Cover the robot's head, under the touch screen. The top plane slopes 14 degrees down to the user. Measure u along it, from above the drive axle toward the user, v across, and depths below it.

A metal plate lies 46 mm deep, with a cable hole at u −100; a plug needs 24 mm. Two screen posts, 40 mm along u, stand on the plate at u −156, filling v 68 to 87 on each side. The handle starts at u −84, is 26 mm high and must finish level with the plane. Its steel base bolts to the plate with M5 at u −66 and −6, v ±134, and passes on a 100 N push. Under it, four 8 mm screw heads stand down 3.5 mm into the cover's space, at (−35, ±141) and (55, ±143).

White shells adjoin the cover, with a 1.5 mm seam, and on the user's side a front cover, with a 0.6 mm seam. Staff wipe it daily with a cloth. One per robot, 600 a year.

The handle must lie level, so the cover has a well 26 mm deep that runs out to both sides and seats it. The same well leaves room under the screen for the posts and cables. A shape with this depth, and with bosses beneath, suits a moulding in ABS with a 3 mm wall.

The handle's bolts must not clamp plastic, which would creep and let them loosen under the 100 N push. Four tubes, 15 mm outside and 10.4 mm inside, reach down to the plate, and each has room for a 10 mm metal sleeve.

The posts pass through close openings with 0.6 mm of play all round. Two 10 mm holes clear the handle's screw heads at (−35, ±141). The heads at (55, ±143) lie at the edge of the cover's floor. Without room they run about 4 mm into it and keep the handle off its seat, so a 10 mm notch at each of these two places goes right through the edge. It also cuts the rim that stands 1.2 mm below the floor there, because the heads reach 0.5 mm deeper than the 3 mm floor. The handle covers both notches from above. The 24 mm cable hole is drilled where the mould's sprue sat, so no mark remains. Two cored bosses at u −205 take tapping screws from under the plate and hold the end that the handle does not.

CAD program (CadQuery, mm):

```python
"""Top cover."""

import math
import cadquery as cq

WALL = 3  # shells and covers
CORNER_R, ROOT_R = WALL / 2, WALL / 4  # inside corners of mouldings; the smaller at bosses, and where another piece lies close
GAP = 0.6  # seam between two covers
SEAM = 1.5  # round the side shells, which are formed and vary more
TOP_Z, TOP_TILT = 991, 14  # the top plane, above the axle
TOP = cq.Location((0, 0, TOP_Z)) * cq.Location((0, 0, 0), (0, 1, 0), TOP_TILT)  # u runs toward the user and down, v across, h up
HULL = [
    (100, 0, -361, 212, 198, 74, 117, 182, 132, 146, 139),
    (170, 0, -350, 211, 196, 74, 117, 182, 132, 146, 139),
    (240, 0, -337, 207, 194, 73, 115, 180, 130, 146, 138),
    (350, 0, -319, 200, 191, 69, 108, 175, 120, 149, 131),
    (480, 0, -306, 194, 188, 64, 98, 171, 105, 155, 121),
    (600, 2, -297, 190, 185, 59, 93, 168, 97, 156, 114),
    (720, 7, -292, 187, 183, 54, 88, 165, 92, 153, 109),
    (820, 12, -287, 185, 181, 48, 82, 162, 86, 150, 103),
    (890, TOP_TILT, -282, 184, 180, 39, 74, 160, 78, 148, 96),
    (926, TOP_TILT, -279, 183, 179, 26, 64, 159, 69, 146, 88),
    (946, TOP_TILT, -274, 180, 176, 12, 55, 157, 61, 143, 80),
    (963, TOP_TILT, -265, 171, 167, -4, 42, 152, 50, 137, 68),
    (980, TOP_TILT, -255, 161, 157, -20, 25, 144, 35, 128, 50),
    (988, TOP_TILT, -249, 155, 151, -31, 12, 138, 23, 122, 37),
    (TOP_Z, TOP_TILT, -244, 150, 146, -38, 4, 133, 15, 117, 28),
]
HULL_LEVELS = [*range(100, 860, 38), 858, 879, 896, 911, 924, 936, 947, 957, 966, 974, 980, 984.5, 987.9, 990, TOP_Z]
WHITE_TOP = [(-400, 1063), (34, 927), (57, 640), (70, 330), (92, 243), (180, 205)]  # side view of the white shell's upper edge
WHITE_TOP_R = [82, 2000, 500, 62]
HEAD_SEAM = [(-35, 885), (22, 954), (200, 910)]  # between top cover and front cover
BOSS_D = 8.6
PILOT_D = 3.3
DECK_H = -26  # floor of the well in the top cover
WELL_U0, WELL_U1, WELL_V = -228, 16, 121
HANDLE_U0 = -85
HANDLE_SCREWS = [(u, s * v) for u, v in ((-35, 141), (155, 45), (131, 118), (55, 143)) for s in (-1, 1)]
HANDLE_BOLTS = [(u, s * 134) for u in (-66, -6) for s in (-1, 1)]
SLEEVE_BOSS = (10.4, 15)
LID_BOSSES = [(-205, -45), (-205, 45)]
LEAD_U, LEAD_D = -100, 24  # the screen cables' way through the top passes a video plug
ROOF_H = -46
HINGE_U = -156
HINGE_POST_Y = 68
HINGE_POST_T = 19.05
HINGE_POST_FOOT = 40


def level(body):
    """Into the frame of the top plane."""
    return cq.Workplane(obj=body.val().moved(TOP.inverse))


def block(x0, x1, y0, y1, z0, z1):
    return cq.Workplane(origin=(x0, y0, z0)).box(x1 - x0, y1 - y0, z1 - z0, centered=False)


def peg(start, d, length, draft=0):
    """A round upright peg that narrows by its draft on the way."""
    if draft:
        return cq.Solid.makeCone(d / 2, d / 2 - length * math.tan(math.radians(draft)), length, cq.Vector(*start))
    return cq.Solid.makeCylinder(d / 2, length, cq.Vector(*start))


def screw_boss(seat, length, d=BOSS_D, pilot=PILOT_D):
    """A cored boss from its seat up to the wall that carries it."""
    return cq.Workplane(obj=peg(seat, d, length, -0.6)).cut(peg(seat, pilot, length, 0.5))


def rounded_loft(rows):
    """rows: height, x0, x1, y0, y1, corner radius."""
    sections = [
        cq.Sketch().rect(x1 - x0, y1 - y0).vertices().fillet(r).moved(cq.Location(cq.Vector((x0 + x1) / 2, (y0 + y1) / 2, h)))
        for h, x0, x1, y0, y1, r in rows
    ]
    return cq.Workplane().placeSketch(*sections).loft()


def side_prism(line, radii, closing, grow=0, half=300):
    """A side-view outline, drawn across the robot."""
    outline = cq.Workplane("XZ").moveTo(*line[0])
    for k, corner in enumerate(line[1:-1], 1):
        if radii:
            p = cq.Vector(*corner)
            a = (p - cq.Vector(*line[k - 1])).normalized()
            b = (cq.Vector(*line[k + 1]) - p).normalized()
            reach = radii[k - 1] * math.tan(a.getAngle(b) / 2)
            start, end = p - a * reach, p + b * reach
            outline = outline.lineTo(start.x, start.y).tangentArcPoint((end.x, end.y), relative=False)
        else:
            outline = outline.lineTo(*corner)
    for point in (line[-1], *closing):
        outline = outline.lineTo(*point)
    outline = outline.close()
    if grow:
        outline = outline.offset2D(grow, "intersection")
    return outline.extrude(half, both=True)


def row_at(rows, z):
    """The row at height z, on curves that pass through all rows without overshoot."""
    steps = [b[0] - a[0] for a, b in zip(rows, rows[1:])]
    rates = [[(v - u) / h for u, v in zip(a, b)] for a, b, h in zip(rows, rows[1:], steps)]
    slopes = [rates[0], *([2 * p * q / (p + q) if p * q > 0 else 0 for p, q in zip(a, b)] for a, b in zip(rates, rates[1:])), rates[-1]]
    k = max(0, min(sum(r[0] <= z for r in rows) - 1, len(steps) - 1))
    t, h = (z - rows[k][0]) / steps[k], steps[k]
    return [(1 + 2 * t) * (1 - t) ** 2 * a + t * (1 - t) ** 2 * h * p + t * t * (3 - 2 * t) * b + t * t * (t - 1) * h * q for a, b, p, q in zip(rows[k], rows[k + 1], slopes[k], slopes[k + 1])]


def plan(rows, z):
    """The control polygon of the plan outline at z."""
    z, tilt, rear, w, rear_w, shoulder, bevel_x, bevel_y, cheek_x, cheek_y, front = row_at(rows, z)
    half = [(rear, 0.3 * rear_w), (rear, 0.6 * rear_w), (rear + 16, 0.92 * rear_w), (rear + 85, rear_w + 2), (shoulder - 150, w), (shoulder - 35, w), (shoulder, w), (bevel_x, bevel_y), (cheek_x, cheek_y), (front - (front - cheek_x) / 5, 0.52 * cheek_y)]
    ring = [(rear, 0), *((x, -y) for x, y in half), (front, 0), *half[::-1]]
    return [cq.Vector(x, y, z - x * math.tan(math.radians(tilt))) for x, y in ring]


def plan_outline(rows, z, wall):
    """The closed outline at z, one wall inside the skin."""
    ring, above, below = plan(rows, z), plan(rows, z + 0.1), plan(rows, z - 0.1)
    up = (ring[5] - ring[0]).cross(ring[-5] - ring[0]).normalized()
    points = []
    for k, p in enumerate(ring):
        a, b = (up.cross(v).normalized() for v in (p - ring[k - 1], ring[(k + 1) % len(ring)] - p))
        inward, rise = (a + b).normalized(), above[k] - below[k]
        points.append(p + inward * (wall * math.hypot(1, rise.dot(inward) / rise.dot(up)) / inward.dot(a) ** 0.7))
    # the uniform cubic B-spline of the polygon, by its knot points and its tangent at the start
    n = len(points)
    knots = [(points[k - 1] + points[k] * 4 + points[(k + 1) % n]) * (1 / 6) for k in range(n)]
    tangents = [(points[1] - points[-1]) * 0.5] + [None] * (n - 1)
    edge = cq.Edge.makeSpline(knots, tangents=tangents, periodic=True, parameters=[float(k) for k in range(n + 1)], scale=False)
    return cq.Wire.assembleEdges([edge])


def hull(wall=0):
    """The body from the skirt up; with a wall, the room inside it."""
    return cq.Workplane(obj=cq.Solid.makeLoft([plan_outline(HULL, z, wall) for z in HULL_LEVELS if z <= TOP_Z - wall]))


def dark_zone(inset=0):
    """All that lies above the white shell, and on its user's side."""
    return side_prism(WHITE_TOP, WHITE_TOP_R, [(180, 1200), (-400, 1200)], -inset)


def meeting_edges(body, *sources):
    """The edges of a body that lie on the skins of all its sources."""
    skins = [shell for source in sources for shell in source.shells().vals()]

    def on_all(edge):
        middle = cq.Vertex.makeVertex(*edge.positionAt(0.5).toTuple())
        return all(middle.distance(skin) < 0.01 for skin in skins)

    return body.edges().filter(on_all)


def is_root(edge):
    """Of the edges that cored bosses leave on the well's underside, those round their outsides."""
    x, y, z = edge.positionAt(0.5).toTuple()
    r = min(math.hypot(x - u, y - v) for u, v in LID_BOSSES + HANDLE_BOLTS)
    return abs(z - (DECK_H - WALL)) < 0.01 and PILOT_D < r < SLEEVE_BOSS[0]


def floored(body, face, r):
    """With the edges of one end face rounded."""
    return body.faces(face).edges().fillet(r)


def moulding(outer, room, keep):
    """A moulded shell: its outside, trimmed at the parting, less the room that the core forms."""
    return outer.intersect(keep).cut(room)


def head_zone(grow=0):
    """All that lies above the seam between front cover and top cover."""
    return side_prism(HEAD_SEAM, None, [(200, 1150), (-390, 1150), (-390, HEAD_SEAM[0][1])], grow, 290)


def well(grow=0):
    """The top cover's well, which runs out to both sides where the handle lies."""
    lean, h0, h1 = 0.5, DECK_H - grow, 4
    hollow = floored(rounded_loft([(h0, WELL_U0 + 7 - grow, HANDLE_U0 + 70, 6 - WELL_V - grow, WELL_V - 6 + grow, 50 + grow), (h1, WELL_U0 - grow, HANDLE_U0 + 70, -WELL_V - 6 - grow, WELL_V + 6 + grow, 58 + grow)]), "<Z", CORNER_R + grow)
    hollow = hollow.union(floored(rounded_loft([(h0, HANDLE_U0 - grow, WELL_U1 - 8 + grow, -200, 200, 5), (h1, HANDLE_U0 - lean - grow, WELL_U1 + grow, -201, 201, 5)]), "<Z", ROOT_R + grow))
    for s in (-1, 1):
        hollow = hollow.union(floored(rounded_loft([(h, HANDLE_U0 + 20, 120, *sorted((s * (WELL_V - k - grow), s * 210)), 5) for h, k in ((h0, 0), (h1, lean))]), "<Z", ROOT_R + grow))
    return hollow


def top_cover_bodies():
    """In the frame of the top plane."""
    outer = level(hull().intersect(block(-400, 200, -250, 250, 870, 1100))).cut(well())
    for s in (-1, 1):  # ways for the hinge posts
        v0, v1 = sorted((s * (HINGE_POST_Y - 0.6), s * (HINGE_POST_Y + HINGE_POST_T + 0.6)))
        outer = outer.cut(rounded_loft([(h, HINGE_U - HINGE_POST_FOOT / 2 - 0.6 - k, HINGE_U + HINGE_POST_FOOT / 2 + 0.6 + k, v0 - k, v1 + k, 1) for h, k in ((DECK_H - WALL, 0), (DECK_H + 1, 0.1))]))
    for u, v in HANDLE_SCREWS[:2]:
        outer = outer.cut(peg((u, v, DECK_H - WALL), 10, 4, -1))
    for u, v in HANDLE_SCREWS[-2:]:  # notches, through the floor's edge and the rim below it
        outer = outer.cut(peg((u, v, DECK_H - WALL - 2), 10, 6, -1))
    for u, v in HANDLE_BOLTS:
        outer = outer.cut(peg((u, v, ROOF_H), SLEEVE_BOSS[0], 22, -0.5))

    inside = floored(level(hull(WALL).intersect(block(-400, 200, -250, 250, 860, 1100))), ">Z", CORNER_R).clean()
    basin = well(WALL)
    room = meeting_edges(inside.cut(basin), inside, basin).fillet(CORNER_R)
    for u, v in LID_BOSSES:
        room = room.cut(screw_boss((u, v, ROOF_H), 19))
    for u, v in HANDLE_BOLTS:
        room = room.cut(peg((u, v, ROOF_H), SLEEVE_BOSS[1], 19, -0.6))
    room = room.edges().filter(is_root).fillet(ROOT_R)

    keep = level(dark_zone(SEAM).intersect(head_zone(-GAP / 2)))
    for u, v in LID_BOSSES + HANDLE_BOLTS:
        keep = keep.union(peg((u, v, ROOF_H - 2), SLEEVE_BOSS[1] + 3, 15))
    return outer, room, keep


cover = moulding(*top_cover_bodies())
cover = cover.cut(peg((LEAD_U, 0, DECK_H - 6), LEAD_D, 12))  # drilled, through the sprue

result = cover
```
